An air manifold has to stand firmly on the soft cuff of a glove, and this part joins the two. The cuff's back is an arc of R 56 across the wrist; measure from its crown. The manifold ends below in a foot 8 mm wide along the arm. The foot is 26 mm long across the wrist, from the crown line towards the thumb. Its edges are bevelled by 0.5 mm or more, and the sole's two ends, at the crown line and towards the thumb, are rounded to R 2.7. The foot is fixed in for good, and its sole will be cut to suit your floor. The manifold's underside lies 6 mm above the crown, so stay below that. The cuff is 1.5 mm foam cloth, and the part goes on before any air parts are fitted. The glove may be picked up by the hose on the manifold, which loads the joint with about 2 N, off centre. We make 20,000 gloves a year.

A soft cuff needs its load spread, so the base is a plate of 24 x 40 mm, 1.5 mm thick and curved to the cuff's R 56. It is sewn down through 24 holes of 1.4 mm round its rim, at a 4 mm pitch.

The foot stands in a walled socket with a mouth of 8.4 x 26.4 mm, which leaves 0.2 mm a side for cement. The rim is level, 5 mm above the crown and 1 mm below the manifold. As the wrist falls away, the socket deepens from 3.5 mm at the crown to nearly 10 mm at the thumb end. That depth holds the foot against a sideways tug on the hose.

The wall is 1.2 mm thick at its rim and meets the plate in R 0.75. ABS takes cement and moulds in a plain two-part tool whose parting follows the curved underside. The walls have 0.6° of draft.

The part in FreeCAD (millimetres):

```python
"""Manifold base. x runs along the arm, y across the wrist to the thumb, z up; the cuff's crown lies at y = -15, z = 18."""

import math

import FreeCAD as App
import Part
from FreeCAD import Vector

MANIFOLD_BACK = -5
MANIFOLD_SEAM = 3
WRIST_AT, WRIST_R = (-15, -38), 56  # the cuff's back, as an arc: its centre in y and z, and its radius
BASE_X, BASE_Y, BASE_T, BASE_CORNER, STITCH_D, STITCH_IN, STITCH_PITCH = (-15, 9), (-22, 18), 1.5, 4, 1.4, 2.2, 4
FOOT_FROM, FOOT_TO, FOOT_WALL, FOOT_RIM = -15, 11, 1.2, 23
BASE_ROOT, SOCKET_CORNER = BASE_T / 2, 1  # radii at the root of the socket's wall, and in its corners
GLUE_GAP = 0.1


def wrist_roll(lift):
    """All that lies under the cuff's back raised by lift."""
    # drawn towards -x, which puts the cylinder's seam at its bottom, clear of the part
    return Part.makeCylinder(WRIST_R + lift, 100, Vector(50, *WRIST_AT), Vector(-1, 0, 0))


def stitch_holes():
    (x0, x1), (y0, y1) = ((low + STITCH_IN, high - STITCH_IN) for low, high in (BASE_X, BASE_Y))
    row = lambda low, high: [(low + high) / 2 + STITCH_PITCH * (k - (n - 1) / 2) for n in [int((high - low) / STITCH_PITCH)] for k in range(n)]
    return [(x, y) for x in (x0, x1) for y in row(y0, y1)] + [(x, y) for x in row(x0, x1) for y in (y0, y1)]


def rounded_rectangle(x_span, y_span, grow, radius, z):
    """A wire at height z around the two spans, each widened by grow at both ends."""
    x0, x1 = x_span[0] - grow, x_span[1] + grow
    y0, y1 = y_span[0] - grow, y_span[1] + grow
    r, up = radius, Vector(0, 0, 1)
    return Part.Wire([
        Part.makeLine(Vector(x0 + r, y0, z), Vector(x1 - r, y0, z)),
        Part.makeCircle(r, Vector(x1 - r, y0 + r, z), up, 270, 360),
        Part.makeLine(Vector(x1, y0 + r, z), Vector(x1, y1 - r, z)),
        Part.makeCircle(r, Vector(x1 - r, y1 - r, z), up, 0, 90),
        Part.makeLine(Vector(x1 - r, y1, z), Vector(x0 + r, y1, z)),
        Part.makeCircle(r, Vector(x0 + r, y1 - r, z), up, 90, 180),
        Part.makeLine(Vector(x0, y1 - r, z), Vector(x0, y0 + r, z)),
        Part.makeCircle(r, Vector(x0 + r, y0 + r, z), up, 180, 270),
    ])


def foot_socket(wall, taper):
    """The socket's mouth, grown by wall, and run down to z = 0, narrowing by taper degrees."""
    grow = 2 * GLUE_GAP + wall
    radius = SOCKET_CORNER + wall
    inset = FOOT_RIM * math.tan(math.radians(taper))
    x_span, y_span = (MANIFOLD_BACK, MANIFOLD_SEAM), (FOOT_FROM, FOOT_TO)
    bottom = rounded_rectangle(x_span, y_span, grow - inset, radius - inset, 0)
    mouth = rounded_rectangle(x_span, y_span, grow, radius, FOOT_RIM)
    return Part.makeLoft([bottom, mouth], True, True)


base = Part.Face(rounded_rectangle(BASE_X, BASE_Y, 0, BASE_CORNER, 0)).extrude(Vector(0, 0, FOOT_RIM))
base = base.cut([Part.makeCylinder(STITCH_D / 2, FOOT_RIM + 2, Vector(x, y, -1)) for x, y in stitch_holes()])
base = base.common(wrist_roll(BASE_T))
base = base.fuse(foot_socket(FOOT_WALL, -0.6)).removeSplitter()
base = base.cut(foot_socket(0, 0.6).cut(wrist_roll(BASE_T)))
walls = [face for face in base.Faces if face.BoundBox.ZMax > FOOT_RIM - GLUE_GAP]
roots = [edge for face in walls for edge in face.Edges if edge.BoundBox.ZMax < FOOT_RIM - GLUE_GAP]
base = base.makeFillet(BASE_ROOT, roots)
base = base.cut(wrist_roll(0))

result = base
Part.show(result)
```
